The lower half of a robot mower's sealed chassis carries all the rest of the 7.8 kg machine, and people lift the mower by it. Measured from the rear axle's centre line, the middle plane and the ground: two 42 mm gearmotors enter from the sides on the axle, 100 up, on mounts that seat 138 out with 48 mm spigots and four screws at ±26. Caster bushes of 13 mm sit 345 ahead, 108 out, at 86 and 140 up. The cutter's guide needs a floor whose underside is 118 up, with a 98 mm hole 198 ahead and eight screws on a 57 mm radius. These are spaced unevenly, so that the guide fits one way only: at 20, 65, 110, 155, 205, 250, 295 and 340°, counted from the left toward the rear. A 104 x 68 x 21 mm battery, centred 37 ahead, goes in from below. Its plug passes the bay's roof 67 ahead, into a socket with screws 15 out. A hatch closes the bay with six screws: four 66 out, at 9 and 65 ahead, and two on the middle plane, 83 ahead and 9 behind. The lid meets it 140 up on a 4 mm sponge cord. Rubber posts for the outer shell stand 138 up: 270 ahead, 135 out, and 77 behind, 100 out. The main board lies 128 up on screws 106 out, 58 ahead and 34 behind; the sensor board lies 138 up on screws 68 out, 327 ahead. Three 12 mm fittings pass the floor: a vent 50 to the right and a USB socket 50 to the left, both 32 behind, and a charge socket on the middle plane, 335 ahead. The main switch's 12 mm bush passes the rear wall 78 to the right, 72 up. It works in rain, and we need 50,000 a year.

One moulding can hold all these places true to each other. Glass-filled PP is stiff, and unlike nylon it doesn't swell in wet grass.

The floor is stepped. At the rear it drops to 52 mm for the battery and motors, and ahead it stays at 118 to leave the cutter its room. The battery bay's roof ends at 76 mm, 3 mm below the gearmotors.

Walls are 3 mm with 1° of draft. The rim's groove is 5.2 wide and 3 deep, so the 4 mm cord is squeezed by a quarter. The motor collars and their screw holes face sideways and need slides. The switch's hole in the rear wall needs one too.

The handle is a hollow bar, 124 mm wide, on two cheeks behind the rear wall, with about 26 mm for fingers. At three times the weight, 230 N on a 32 mm lever bends the cheeks (2.6 x 39 mm) to about 6 MPa. Three holes drain the bar.

The model, in CadQuery:

```python
"""Tub."""

import math
import cadquery as cq

SIDES = (1, -1)
WALL = 3
DRAFT = 1
POSTS = [(135, -270, -36), (100, 77, 90)]  # each with the way that the tub's wall faces there
POST_D = 15
POST_Z = 138
TUB = [(73, -365), (88, -350), (88, -305), (128, -250), (128, 44), (112, 60)]
TUB_R, RIM_Z, FLOOR_Z, BAY_Z, BAY_Y = 16, 140, 118, 52, -92
GROOVE_W = 5.2
GROOVE_H = 3
FLANGE = 7.5
LID_SCREWS = [(45, -376, -90), (119, -281, -36), (139, -205, 0), (139, -125, 0), (139, -48, 0), (131, 57, 45), (45, 71, 90)]  # as for POSTS
BATTERY, BATTERY_Y, BATTERY_PLUG, PLUG_SCREW, PLUG_SEAT = (104, 68, 21), -37, -30, 15, 8
HATCH_SCREWS = [(66, 28), (-66, 28), (0, 46)]
VENT = (-50, 32)
USB = (50, 32)
CHARGE_SOCKET = (0, -335)
HANDLE_W, HANDLE_Y, HANDLE_Z = 124, (85, 99), 92
SWITCH = (-78, 72)
MAIN_AT = (0, -12, 128)
MAIN_HOLES = (106, 46)
SENSOR_AT = (0, -327, 138)
SENSOR_HOLES = (68, 0)
MAIN_PROPS = [(28, 25, BAY_Z), (-28, 25, BAY_Z), (0, -41, BAY_Z + BATTERY[2] + 1)]
AXLE_Z = 100
MOUNT_X = 138
MOUNT_BORE = 48
MOUNT_SCREW = 26
CASTER = (108, -345)
BUSH_D = 13
TOWER_Z = 86
BUSH_EAR = 14
CUTTER_Y = -198
GUIDE_BORE = 98
GUIDE_SCREW = 57
GUIDE_SEAL = 63
GUIDE_TURNS = (20, 65, 110, 155, 205, 250, 295, 340)
PILOT, BOSS, CLEAR = 2.8, 7.6, 3.9
SMALL_PILOT = 2.3
SMALL_BOSS = 6.4


def rod(d, a, b):
    a, b = cq.Vector(a), cq.Vector(b)
    return cq.Solid.makeCylinder(d / 2, (b - a).Length, a, b - a)


def cone(d, a, b, draft=DRAFT):
    """A round boss or hole, d across at a, that narrows toward b."""
    a, b = cq.Vector(a), cq.Vector(b)
    length = (b - a).Length
    return cq.Solid.makeCone(d / 2, d / 2 - length * math.tan(math.radians(draft)), length, a, b - a)


def both(shape):
    return [shape, shape.mirror("YZ")]


def pairs(points):
    """Each point and its mirror image."""
    return [(side * p[0], *p[1:]) for p in points for side in SIDES]


def around(half):
    """The outline of which half is the left side, front to back."""
    return [*half, *((-x, y) for x, y in reversed(half) if x)]


def oblong(w, h, x=0, y=0):
    return [(x + w / 2, y - h / 2), (x + w / 2, y + h / 2), (x - w / 2, y + h / 2), (x - w / 2, y - h / 2)]


def circle_of(count, r, start=0, centre=(0, 0)):
    return [(centre[0] + r * math.cos(math.radians(start + 360 * k / count)), centre[1] + r * math.sin(math.radians(start + 360 * k / count))) for k in range(count)]


def outline(points, radius=0, grow=0, z=0, plane="XY"):
    """A closed wire: the anticlockwise polygon with round corners, grown all round."""
    points, corners = [cq.Vector(*p) for p in points], []
    for k, p in enumerate(points):
        a, b = (p - points[k - 1]).normalized(), (points[(k + 1) % len(points)] - p).normalized()
        out = (a + b).cross(cq.Vector(0, 0, 1)) * (1 / (1 + a.dot(b)))
        turn, p = math.copysign(1, a.cross(b).z), p + out * grow
        r = radius[k] if isinstance(radius, list) else radius
        r = max(r + turn * grow, 0.3) if r else 0
        if r:
            reach = r * math.sqrt(out.Length ** 2 - 1)
            corners.append([p - a * reach, p - out * (turn * r * (1 - 1 / out.Length)), p + b * reach])
        else:
            corners.append([p])
    start = corners[0][-1]
    wire = cq.Workplane(plane).workplane(offset=z).moveTo(start.x, start.y)
    for corner in corners[1:] + corners[:1]:
        wire = wire.lineTo(corner[0].x, corner[0].y)
        if len(corner) > 1:
            wire = wire.threePointArc(corner[1], corner[2])
    return wire.close()


def prism(points, radius, z0, z1, grow=0, draft=DRAFT, plane="XY"):
    """A loft from the outline at z0 to the outline at z1, drawn in by the draft."""
    drawn = grow - abs(z1 - z0) * math.tan(math.radians(draft))
    return cq.Solid.makeLoft([outline(points, radius, grow, z0, plane).val(), outline(points, radius, drawn, z1, plane).val()], True)


def turned(points):
    """A solid turned about Z, from (radius, height)."""
    return cq.Workplane("XZ").polyline(points).close().revolve(360, (0, 0, 0), (0, 1, 0)).val()


def pin(d, x, y, z0, z1):
    return rod(d, (x, y, z0), (x, y, z1))


def boss(d, x, y, tip, root, draft=DRAFT):
    """An upright boss or drafted hole, d across at its tip."""
    return cone(d, (x, y, tip), (x, y, root), -draft)


def rib(a, b, tip, root, t=1.6):
    """An upright rib from a to b, t thick at its tip."""
    a, b = cq.Vector(a), cq.Vector(b)
    return prism(oblong((b - a).Length, t), 0, tip, root, draft=-0.6, plane=cq.Plane((a + b) * 0.5, b - a, cq.Vector(0, 0, 1)))


def gusset(a, b, tip, root, t=1.8):
    """A three-cornered rib: at a it reaches from root to tip, at b it runs out."""
    a, b = cq.Vector(a), cq.Vector(b)
    plane, run = cq.Plane(a, b - a, cq.Vector(0, 0, 1)), (b - a).Length
    foot = oblong(run, t + 2 * abs(tip - root) * math.tan(math.radians(0.6)), run / 2)
    return cq.Solid.makeLoft([outline(foot, z=root, plane=plane).val(), outline(oblong(3, t, 1.5), z=tip, plane=plane).val()], True)


def on_wall(spots, shape):
    """Copies of a shape at spots beside the tub's wall and at their mirror images; its x points away from the wall."""
    return [copy for x, y, turn in spots for copy in both(shape.moved(cq.Location((x, y, 0), (0, 0, 1), turn)))]


def group(shapes):
    """Shapes on one workplane, to be added or cut together."""
    return cq.Workplane("XY").newObject(shapes)


SIDE = "YZ"  # sketch in Y and Z; its z is X


def tub_body(depth=0):
    step = outline([(-400, 40), (BAY_Y + 1.4 + depth, 40), (BAY_Y + depth, FLOOR_Z + depth), (-400, FLOOR_Z + depth)], [0, 0, 4 + depth, 0], plane=SIDE)
    return group([prism(around(TUB), TUB_R, RIM_Z, BAY_Z + depth, -depth)]).cut(step.extrude(150, both=True))


def hatch_screws():
    return [(x, BATTERY_Y + way * y) for x, y in HATCH_SCREWS for way in SIDES]


def plug_screws():
    return pairs([(PLUG_SCREW, BATTERY_Y + BATTERY_PLUG, BAY_Z + BATTERY[2] + WALL + PLUG_SEAT)])


def board_holes(at, holes):
    return sorted({(at[0] + side * holes[0], at[1] + way * holes[1]) for side in SIDES for way in SIDES})


def guide_screws(y=CUTTER_Y):
    return [circle_of(1, GUIDE_SCREW, turn, (0, y))[0] for turn in GUIDE_TURNS]


def lid_screws():
    return pairs([(x, y) for x, y, _ in LID_SCREWS])


def mount_screws():
    return oblong(2 * MOUNT_SCREW, 2 * MOUNT_SCREW)


def switch_hole(length):
    x, z = SWITCH
    return cone(12.2, (x, TUB[-1][1] - 2 * WALL, z), (x, TUB[-1][1] + length, z), -DRAFT)


def post_seat():
    """An ear on the rim with a cup that finds the post's foot as the shell comes down."""
    r, under = POST_D / 2, RIM_Z - GROOVE_H - 2.6
    ear = prism(oblong(22.5, POST_D + 7, -0.25), [r + 3, r + 3, 0, 0], RIM_Z, under).fuse(*(gusset((-19, side * r), (5, side * r), FLOOR_Z + 3, under + 1, 2) for side in SIDES))
    return ear.cut(turned([(0, under - 1), (2.25, under - 1), (2.25, POST_Z), (r + 0.3, POST_Z), (r + 1.8, RIM_Z), (0, RIM_Z)]))


def handle():
    """A hollow bar on two cheeks under the tail, with room for fingers ahead of it; the mower hangs from it nose down."""
    (near, far), under = HANDLE_Y, RIM_Z - GROOVE_H - 1
    plan = oblong(HANDLE_W, far - near, 0, (near + far) / 2)
    cheeks = both(rib((HANDLE_W / 2 - 6, TUB[-1][1] - 2), (HANDLE_W / 2 - 6, near + 1), HANDLE_Z + 5, under, 2.6))
    bar = group([prism(plan, 5, RIM_Z, HANDLE_Z, draft=0.6)]).edges("<Z").fillet(3).val().fuse(*cheeks)
    return bar.cut(prism(plan, 5, RIM_Z, HANDLE_Z + WALL, -2.6, 0.6), *(pin(5, x, (near + far) / 2, HANDLE_Z, HANDLE_Z + WALL) for x in (-40, 0, 40)))


inside, bay = FLOOR_Z + WALL, oblong(BATTERY[0] + 2, BATTERY[1] + 2, 0, BATTERY_Y)
roof, (cx, cy) = BAY_Z + BATTERY[2], CASTER

part = tub_body()
part = part.union(group([prism(around(TUB), TUB_R, RIM_Z, RIM_Z - GROOVE_H - 2.6, FLANGE)]))
part = part.union(group(on_wall(LID_SCREWS, boss(BOSS + 1, 0, 0, RIM_Z - 14, RIM_Z).fuse(rib((-12.5, 0), (-3, 0), RIM_Z - 13, RIM_Z - 1, 2)))))
part = part.union(group([*on_wall(POSTS, post_seat()), handle()]))

# Caster towers on outriggers
part = part.union(group(both(prism([(90, cy - 16), (cx + 4, cy - 8), (cx + 4, cy + 8), (90, cy + 24)], 0, RIM_Z, RIM_Z - WALL, draft=0))))
part = part.union(group(both(boss(19.6, cx, cy, TOWER_Z, RIM_Z, 0.6))))
part = part.union(group([*both(boss(SMALL_BOSS, cx + BUSH_EAR, cy, TOWER_Z, RIM_Z, 0.6)), *both(rib((cx + 8, cy), (cx + BUSH_EAR, cy), TOWER_Z, RIM_Z, 2))]))
part = part.union(group([r for y in (-5, 7) for r in both(rib((62, cy + y), (cx - 4, cy + y), TOWER_Z + 14, RIM_Z - 1, 2.2))]))

# Collars for the motor mounts
part = part.union(group(both(cone(MOUNT_BORE + 7.6, (MOUNT_X, 0, AXLE_Z), (125, 0, AXLE_Z), -0.6))))
part = part.union(group([b for y, z in mount_screws() for b in both(cone(BOSS, (MOUNT_X, y, AXLE_Z + z), (125, y, AXLE_Z + z), -DRAFT))]))
part = part.cut(tub_body(WALL))

# Battery bay, bosses and ribs inside
part = part.union(group([prism(bay, 3, BAY_Z, roof + WALL, WALL + 0.4)]))
part = part.union(group([boss(BOSS, x, y, BAY_Z + 13, BAY_Z + 1) for x, y in hatch_screws()] + [boss(SMALL_BOSS, x, y, z, roof + 1) for x, y, z in plug_screws()]))
part = part.union(group([boss(9, x, y, MAIN_AT[2], BAY_Z + 1, 3) for x, y in board_holes(MAIN_AT, MAIN_HOLES)]))
part = part.union(group([rib((x - 3, y), (x + 3, y), MAIN_AT[2], z + 1) for x, y, z in MAIN_PROPS]))
part = part.union(group([boss(SMALL_BOSS, x, y, SENSOR_AT[2], inside - 1) for x, y in board_holes(SENSOR_AT, SENSOR_HOLES)]))
part = part.union(group([rib(a, b, inside + 5, inside - 1) for a, b in zip(circle_of(8, GUIDE_SEAL, 22.5, (0, CUTTER_Y)), circle_of(8, 98, 22.5, (0, CUTTER_Y)))]))
part = part.union(group([rib((x, y - 6), (x, y + 6), inside + 12, inside - 1) for x, y in pairs([(112, -130), (112, -230)])]))  # loom guides
part = part.cut(group([prism(bay, 3, BAY_Z, roof, 0.4)]))
part = part.cut(group([boss(4.8, x, y, MAIN_AT[2] - 12, BAY_Z, 3) for x, y in board_holes(MAIN_AT, MAIN_HOLES)]))
part = part.cut(group([prism(around(TUB), TUB_R, RIM_Z, RIM_Z - GROOVE_H, GROOVE_W, 0).cut(prism(around(TUB), TUB_R, RIM_Z, RIM_Z - GROOVE_H, 0, 0))]))
part = part.cut(group([
    pin(GUIDE_BORE, 0, CUTTER_Y, FLOOR_Z, inside),
    *both(cone(MOUNT_BORE, (122, 0, AXLE_Z), (MOUNT_X, 0, AXLE_Z), -0.6)),
    prism(oblong(16, 6, 0, BATTERY_Y + BATTERY_PLUG), 1, roof, roof + WALL, draft=0),
    *(pin(12.3, x, y, BAY_Z, BAY_Z + WALL) for x, y in (VENT, USB)),
    pin(12.3, *CHARGE_SOCKET, FLOOR_Z, inside),
    switch_hole(1),
]))

bush = turned([(0, TOWER_Z), (BUSH_D / 2 + 0.5, TOWER_Z), (BUSH_D / 2, TOWER_Z + 0.5), (BUSH_D / 2, TOWER_Z + 9), (6.2, TOWER_Z + 9), (5.95, (TOWER_Z + RIM_Z) / 2), (6.2, RIM_Z - 9),
               (BUSH_D / 2, RIM_Z - 9), (BUSH_D / 2, RIM_Z - 0.5), (BUSH_D / 2 + 0.5, RIM_Z), (0, RIM_Z)])
part = part.cut(group([bush.moved(cq.Location((x, y, 0))) for x, y in pairs([CASTER])]))

r = SMALL_PILOT / 2
ear_hole = turned([(0, TOWER_Z), (r, TOWER_Z), (r, TOWER_Z + 9), (r - 0.2, (TOWER_Z + RIM_Z) / 2), (r, RIM_Z - 9), (r, RIM_Z), (0, RIM_Z)])
part = part.cut(group([ear_hole.moved(cq.Location((x, y, 0))) for x, y in pairs([(cx + BUSH_EAR, cy)])]))

part = part.cut(group([
    *(pin(PILOT, x, y, RIM_Z, RIM_Z - 12) for x, y in lid_screws()),
    *(pin(PILOT, x, y, BAY_Z, BAY_Z + 11) for x, y in hatch_screws()),
    *(pin(SMALL_PILOT, x, y, z, z - 8.5) for x, y, z in plug_screws()),
    *(pin(CLEAR, x, y, FLOOR_Z, inside) for x, y in guide_screws()),
    *(pin(SMALL_PILOT, x, y, MAIN_AT[2], MAIN_AT[2] - 9.5) for x, y in board_holes(MAIN_AT, MAIN_HOLES)),
    *(pin(SMALL_PILOT, x, y, SENSOR_AT[2], inside + 1) for x, y in board_holes(SENSOR_AT, SENSOR_HOLES)),
    *(h for y, z in mount_screws() for h in both(rod(PILOT, (MOUNT_X, y, AXLE_Z + z), (MOUNT_X - 10.5, y, AXLE_Z + z)))),
]))

result = part
```
